Between a gripper's body and the robot's flat mounting face, this piece closes a cylinder at 8 bar and stops its piston. Heights count from the mounting face: the body, 67 mm across, begins at 4 mm with a 47 mm bore up to 8.5 mm and six M3 threads on a 57 mm circle; the piston's rim must stop at 8.3 mm, and its 28 mm hub reaches down to 3.4 mm. Three M6 robot screws pass on a 56 mm circle, midway between M3 threads, two of them flanked by a 4 mm dowel at 14.5° and a 4.1 mm switch slot at 15.5°, 31 mm out; 14.5° either side of the third, at 26.8 mm radius, two 2.5 mm air ducts need hose-free ports, and one must also feed the seated piston; coolant reaches the rim at up to 130 °C, and 500 are made a year. Under each of the gripper's three arms, midway between the robot screws, the body has an 11.8 mm wide notch from 28 mm radius outward, which the cover leaves open. A 2 mm spring pin stands 2 mm out of the body to clock the cover, at 28 mm radius and, seen from the robot, 19.5° clockwise from the notch opposite the third robot screw, on the side of the duct that feeds the seated piston.

The cylinder pushes on this cover with 0.8 x π/4 x 47² = 1,390 N, or 230 N for each M3 screw. 6061-T6 bar, turned, milled, drilled, tapped and hard-anodised, is enough.

A 40 mm dish makes room for the hub and leaves a floor of 3.1 mm. Its bending stress is about 1.24 x 0.8 x 20² / 3.1² = 41 MPa. Round the dish a ring from 40 to 44 mm stands up to 8.3 mm as the piston's stop. A 6 mm channel cuts through it, so air gets under a seated piston.

The pilot carries a 1.5 mm O-ring with 1.15 mm between the groove's floor and the bore, squeezed by 23%, so the flange can sit metal to metal. The rim is cut away where the switch slots run on through it. Each duct has a small ring in its own pocket. The screws are countersunk 0.1 mm below the face, which keeps the robot's seat flat.

The model, in CadQuery:

```python
"""Rear cover."""

import math
import cadquery as cq

ARMS = (0, 120, 240)
SIDES = (60, 180, 300)  # between the arms
PORT_SIDE = SIDES[2]
GLAND, GLAND_W = 1.15, 2  # from the groove's floor to the body's bore, and the groove's width: 23% squeeze
SMALL_GLAND = 0.75  # for a cord of 1: 25% squeeze
CLEARANCE = {2.5: 2.9, 3: 3.4, 5: 5.5, 6: 6.6}  # ISO 273, medium
MOUTH = 0.2  # chamfer at the mouth of a hole
LEAD_IN = 0.3
PIN_SLIP_D = 2.3  # for a spring pin's free end
BODY_D = 75
BASE_D = 67
NOTCH_R, NOTCH_CORNER = 28, 1.6  # inner radius and corners, the same as the body's notches
MOUNT_R = 28
MOUNT_THREAD = (6, 10)  # M6 in the body: size and depth; the cover has clearance holes
LOCATOR_D = 4  # the robot's ISO 8734 dowels; they fit in the body and pass the cover with 0.2 of play
PORT_SPREAD = 14.5
PORT_A, PORT_B = PORT_SIDE - PORT_SPREAD, PORT_SIDE + PORT_SPREAD
DUCT_R = 26.8
CHANNEL_W = 6  # leads air from A through the piston's stop
DUCT_POCKET_D = 5
PLUG = (3, 3)  # shuts a hose-free port: thread and length
LOCATOR_ANGLES = (SIDES[0] + PORT_SPREAD, SIDES[1] - PORT_SPREAD)
SENSOR_ANGLES = (PORT_A - 90, PORT_B - 270)  # each square to a port
SENSOR_R = 31
SENSOR_SLOT_D, SENSOR_MOUTH_W = 4.1, 3.1
REAR_T = 4
REAR_CHAMFER = 0.3
REAR_FLAT_R = 31.2  # a flat and a notch under each arm
REAR_NOTCH_W = 14.6
PILOT_BORE_D = 47
PILOT_PLAY = 0.15  # before anodising
PILOT_Z = 7.6
REAR_GROOVE_Z = 4.8
STOP_D, STOP_Z = 44, 8.3  # the piston's rear stop
DISH_D, DISH_Z = 40, 3.1
REAR_SCREW = (3, 10)
REAR_SCREW_R = 28.5
REAR_SCREW_ANGLES = range(30, 360, 60)
REAR_PIN_ANGLE = ARMS[1] + 19.5
REAR_PIN_OUT = 2  # into a blind hole, so that the pin is captive
PIN_END_ROOM = 0.3
SUNK = 0.1  # a countersunk head below its face
COUNTERSUNK_HEAD = {3: (6.72, 1.86, 2), 5: (11.2, 3.1, 3)}  # ISO 10642


def polar(r, angle):
    a = math.radians(angle)
    return r * math.cos(a), r * math.sin(a)


def from_rear(points):
    """The points as seen on the rear workplane, whose y axis is reversed."""
    return [(x, -y) for x, y in points]


REAR_SCREWS = [polar(REAR_SCREW_R, a) for a in REAR_SCREW_ANGLES]
MOUNT_HOLES = [polar(MOUNT_R, a) for a in SIDES]
LOCATORS = [polar(MOUNT_R, a) for a in LOCATOR_ANGLES]
REAR_PIN = polar(MOUNT_R, REAR_PIN_ANGLE)
REAR_HOLES = ((CLEARANCE[MOUNT_THREAD[0]], MOUNT_HOLES), (LOCATOR_D + 0.2, LOCATORS))
DUCTS = [polar(DUCT_R, a) for a in (PORT_A, PORT_B)]

rear = cq.Workplane(cq.Plane(origin=(0, 0, 0), xDir=(1, 0, 0), normal=(0, 0, -1)))
front = cq.Workplane("XY", origin=(0, 0, REAR_T))

pilot, groove, groove_top = (PILOT_BORE_D - PILOT_PLAY) / 2, PILOT_BORE_D / 2 - GLAND, REAR_GROOVE_Z + GLAND_W
cover = (
    cq.Workplane("XZ")
    .polyline([
        (0, 0), (BASE_D / 2 - REAR_CHAMFER, 0), (BASE_D / 2, REAR_CHAMFER), (BASE_D / 2, REAR_T), (pilot, REAR_T),
        (pilot, REAR_GROOVE_Z), (groove, REAR_GROOVE_Z), (groove, groove_top), (pilot, groove_top),
        (pilot, PILOT_Z - LEAD_IN), (pilot - LEAD_IN, PILOT_Z), (STOP_D / 2, PILOT_Z), (STOP_D / 2, STOP_Z),
        (DISH_D / 2, STOP_Z), (DISH_D / 2, DISH_Z), (0, DISH_Z),
    ])
    .close()
    .revolve(360, (0, 0, 0), (0, 1, 0))
)

notches = (
    cq.Workplane("XY")
    .polarArray(NOTCH_R + REAR_NOTCH_W / 2, 0, 360, len(ARMS))
    .rect(REAR_NOTCH_W, REAR_NOTCH_W)
    .extrude(REAR_T)
    .edges("|Z")
    .fillet(NOTCH_CORNER)
)
flats = (
    cq.Workplane("XY")
    .polarArray(REAR_FLAT_R + BASE_D / 2, 0, 360, len(ARMS))
    .rect(BASE_D, BASE_D)
    .extrude(REAR_T)
)
cover = cover.cut(notches).cut(flats)

sensor_slot = (
    cq.Workplane("XY", origin=(SENSOR_R, 0, 0))
    .circle(SENSOR_SLOT_D / 2)
    .extrude(REAR_T)
    .union(
        cq.Workplane("XY", origin=(SENSOR_R, 0, 0))
        .box(BODY_D / 2 - SENSOR_R, SENSOR_MOUTH_W, REAR_T, centered=(False, True, False))
    )
)
for a in SENSOR_ANGLES:
    cover = cover.cut(sensor_slot.rotate((0, 0, 0), (0, 0, 1), a))

channel = (
    cq.Workplane("XY", origin=(0, 0, PILOT_Z))
    .center(*polar(DUCT_R / 2, PORT_A))
    .slot2D(DUCT_R + CHANNEL_W, CHANNEL_W, PORT_A)
    .extrude(STOP_Z)
)
cover = cover.cut(channel)

cover = (
    cover.copyWorkplane(rear)
    .pushPoints(from_rear(REAR_SCREWS))
    .cskHole(CLEARANCE[REAR_SCREW[0]], COUNTERSUNK_HEAD[REAR_SCREW[0]][0] + 2 * SUNK, 90)
)
for d, places in (*REAR_HOLES, (PLUG[0], DUCTS)):
    cover = cover.copyWorkplane(rear).pushPoints(from_rear(places)).cskHole(d, d + 2 * MOUTH, 90)

cover = cover.copyWorkplane(front).pushPoints(DUCTS).hole(DUCT_POCKET_D, SMALL_GLAND)
cover = cover.copyWorkplane(front).pushPoints([REAR_PIN]).hole(PIN_SLIP_D, REAR_PIN_OUT + PIN_END_ROOM)

result = cover
```
